- Blows air along the outside of a closed motor that loses about 150 W, at 1,140 rpm in either direction.
- Datum: a shoulder on the shaft. Behind it the seat is 15 mm across with a flat 6.3 mm from the axis. A groove for a retaining clip begins at 18.15 mm.
- A spring band 7 mm wide, 19 mm across when free, is at hand to grip a hub.
- Fixed bolt heads stand 3 mm ahead of the shoulder.
- The guard's inside is 86 mm in radius, and its end wall is 45 mm behind the shoulder. Air enters through the middle of that wall and leaves forward, round the guard's rim.
- Warm, dusty air.
- 20,000 a year.

Both directions must cool alike, so the nine blades are straight and radial. They stand on the rear of a 148 mm disc, facing the inlet, and throw air outward at up to 8.8 m/s. The guard then turns it forward. Their inner edges slope from the hub out to radius 37 at the tips, which opens an eye for the incoming air. At 35 mm overall they stay 10 mm from the end wall, and the disc stays 12 mm from the guard's side.

Polypropylene is light, tough and easily moulded. Disc and hub walls are 2.5 mm, and the blades thin toward their tips for draft, so the mould opens along the axis.

A D-shaped bore drives on the flat. It is tight by 0.02 mm a side at the rear and, through its draft, by nearly 0.2 mm at the disc. Warm polypropylene relaxes, so three slits, 10 mm deep, let the spring band keep the rear of the hub closed. The hub is 18 mm long and ends just short of the clip.

The model, in CadQuery:

```python
"""Fan."""

import math

import cadquery as cq

ROOT = 0.8
FAN_SEAT_R = 7.5
FAN_FLAT = 6.3
FAN_R = 74
FAN_H = 35
FAN_T = 2.5
FAN_HUB_L = 18
FAN_BLADES = 9
FAN_HUB_R = FAN_SEAT_R + FAN_T
FAN_TIGHT = 0.02
FAN_SLIT = 10


hub = FAN_HUB_R
fan = (
    cq.Workplane("XZ")
    .polyline([(0, 0), (FAN_R, 0), (FAN_R - 0.04, FAN_T), (hub + 0.15, FAN_T), (hub, FAN_HUB_L), (0, FAN_HUB_L)])
    .close()
    .revolve(360, (0, 0), (0, 1))
)

rows = [(1, hub - 1, FAN_R - 1.2, 1.2), (6, hub - 0.8, FAN_R - 1.35, 1.1), (FAN_H, FAN_R / 2, FAN_R - 2, 0.6)]
blade = cq.Solid.makeLoft(
    [cq.Wire.makePolygon([(a, -w, z), (b, -w, z), (b, w, z), (a, w, z)], close=True) for z, a, b, w in rows],
    True,
)
blades = cq.Workplane("XY").polarArray(0, 0, 360, FAN_BLADES).eachpoint(lambda loc: blade.moved(loc))
fan = fan.union(blades)
fan = (
    fan.edges()
    .filter(lambda edge: abs(edge.Center().z - FAN_T) < 0.001 and edge.Length() < FAN_R)
    .fillet(ROOT)
)

# the drafted D bore is tight all along, and tightest at the disc
seat = FAN_SEAT_R - FAN_TIGHT
half_flat = math.sqrt(seat**2 - FAN_FLAT**2)
bore = (
    cq.Workplane("XY", origin=(0, 0, FAN_HUB_L))
    .moveTo(-half_flat, FAN_FLAT)
    .threePointArc((0, -seat), (half_flat, FAN_FLAT))
    .close()
    .extrude(-(FAN_HUB_L + 1), taper=0.5)
)
fan = fan.cut(bore)

# a spring band keeps the slit end shut when the hub is warm
slits = (
    cq.Workplane("XY", origin=(0, 0, FAN_HUB_L))
    .polarArray(hub - FAN_T / 2, 30, 360, 3)
    .rect(FAN_T + 1.5, 2)
    .extrude(-FAN_SLIT, taper=2)
)
fan = fan.cut(slits)

result = fan
```
